The left wing of an outdoor animatronic pterosaur is a cloth membrane behind a rigid finger. Its free rear edge needs a stiffener, hemmed into the cloth, that holds the curve and comes back after a visitor has bent it.

Positions are in mm from the wrist pivot, as (outward, back, up). It is held in two sockets, 6.2 mm bore and 30 mm deep, on the rear of the finger's spar. They start at (39, 26, 108) and (305, 375, 1183), and both point backward and 18° down. Foam covers the spar to about 35 mm behind its surface.

Between them the edge should follow (−257, 567, 235), (−43, 565, 404), (90, 590, 674), (117, 595, 844) and (240, 510, 1124), within 40 mm. The wing rocks 10° each way all day, in rain. 20 a year.

The sockets settle the diameter: 6 mm wire slides into 6.2 mm with room for glue. The material follows from the visitor. A 6 mm wire in mild steel stays bent once it is curved tighter than 205,000 × 3 / 235 = 2.6 m radius, which a casual push on a loop this long can do. Spring-hard 301 at about 1,000 MPa comes back from 0.6 m, and being stainless it won't stain the cloth when the hem gets wet.

It is one piece, about 1.9 m long, so nothing inside the hem can snag. From each socket it runs straight out, square to the spar, to a corner 62 mm behind it. At the root the bend starts about 43 mm out, clear of the foam. From there it goes to the edge and follows the given points, with a few corners between them to keep the curve even. Every bend has the same 45 mm radius, so one former does the whole wire.

The part in CadQuery (millimetres):

```python
"""Left edge wire. The origin lies on the ground under the animal's hips. The wrist pivot is at (-735, 295, 591); outward is -x, back is -y and up is +z."""

import math
import cadquery as cq

LEFT, RIGHT = SIDES = -1, 1  # of the animal
HAND_Z = {LEFT: 528, RIGHT: 578}  # the rock under each hand
WRIST_Y = 295
WRIST_X = {LEFT: -735, RIGHT: 668}
FINGER_LEAN = 18
LIMB_PLATE_T = 8
CORE_D = 24
CORE_FROM = 17
SPAR_HEADING = 71
SPAR_RISE = 70
FINGER_ROOT = 25
SPAR = {LEFT: [(-168, 450), (-300, 860), (-305, 1215)], RIGHT: [(168, 450), (236, 900), (212, 1215)]}
FORK_H = 55
EDGE_D, EDGE_BEND_R, EDGE_OUT = 6, 45, 62  # the spring wire in each wing's hem
SOCKET_AT = (50, 12)
TRAILING_EDGE = {
    LEFT: [(-478, -272, 826), (-580, -270, 868), (-692, -270, 995), (-768, -280, 1110), (-825, -295, 1265), (-852, -300, 1435), (-897, -280, 1620), (-975, -215, 1715)],
    RIGHT: [(596, -20, 738), (657, -70, 792), (727, -130, 892), (792, -180, 1022), (828, -232, 1170), (835, -272, 1395), (820, -285, 1632), (818, -235, 1745)]}


def polar(r, degrees, about=(0, 0)):
    return about[0] + r * math.cos(math.radians(degrees)), about[1] + r * math.sin(math.radians(degrees))


WRIST_Z = {s: HAND_Z[s] + LIMB_PLATE_T + FORK_H for s in SIDES}
WRIST_VIEW = {s: cq.Location((WRIST_X[s], WRIST_Y, WRIST_Z[s]), (1, 0, 0), 90) for s in SIDES}
FINGER_VIEW = {
    s: WRIST_VIEW[s]
    * cq.Location((0, polar(SPAR_RISE, SPAR_HEADING)[1], 0), (1, 0, 0), FINGER_LEAN)
    * cq.Location((0, -FINGER_ROOT, 0))
    for s in SIDES}


def point(view, *xyz):
    return cq.Vector((view * cq.Location(cq.Vector(*xyz))).toTuple()[0])


def local(view, world):
    return point(view.inverse, *world.toTuple())


def spar_heading(side):
    return 90 + side * (SPAR_HEADING - 90)


def spar_path(side):
    """Square out of the wrist's housing, then back into the finger's plane, in which it is given."""
    root = [local(FINGER_VIEW[side], point(WRIST_VIEW[side], *polar(r, spar_heading(side)), 0)) for r in (CORE_FROM, SPAR_RISE)]
    return [*root, *(cq.Vector(x, y, 0) for x, y in SPAR[side])]


def bent_path(corners, radius):
    """Straights between the corners, joined by arcs."""
    edges, last = [], corners[0]
    for before, here, after in zip(corners, corners[1:], corners[2:]):
        come, go = (here - before).normalized(), (after - here).normalized()
        back = radius * math.tan(come.getAngle(go) / 2)
        start, end = here - come * back, here + go * back
        edges += [cq.Edge.makeLine(last, start), cq.Edge.makeTangentArc(start, come, end)]
        last = end
    return cq.Wire.assembleEdges([*edges, cq.Edge.makeLine(last, corners[-1])])


def wire_sockets(side):
    """They stand on the back of a spar, near its root and its tip."""
    path = spar_path(side)
    return [
        FINGER_VIEW[side] * cq.Location(a + (b - a).normalized() * far + cq.Vector(0, 0, CORE_D / 2))
        for (a, b), far in zip((path[1:3], path[:-3:-1]), SOCKET_AT)]


def edge_path(side):
    """From the root's socket out along the cloth's lower edge, up the trailing edge, and into the tip's socket."""
    root, tip = wire_sockets(side)
    return [
        point(root, 0, 0, 0), point(root, 0, 0, EDGE_OUT),
        *(cq.Vector(*p) for p in TRAILING_EDGE[side]),
        point(tip, 0, 0, EDGE_OUT), point(tip, 0, 0, 0)]


corners = edge_path(LEFT)
path = bent_path(corners, EDGE_BEND_R)

result = (
    cq.Workplane(cq.Plane(origin=corners[0], normal=corners[1] - corners[0]))
    .circle(EDGE_D / 2)
    .sweep(path, transition="transformed")
)
```
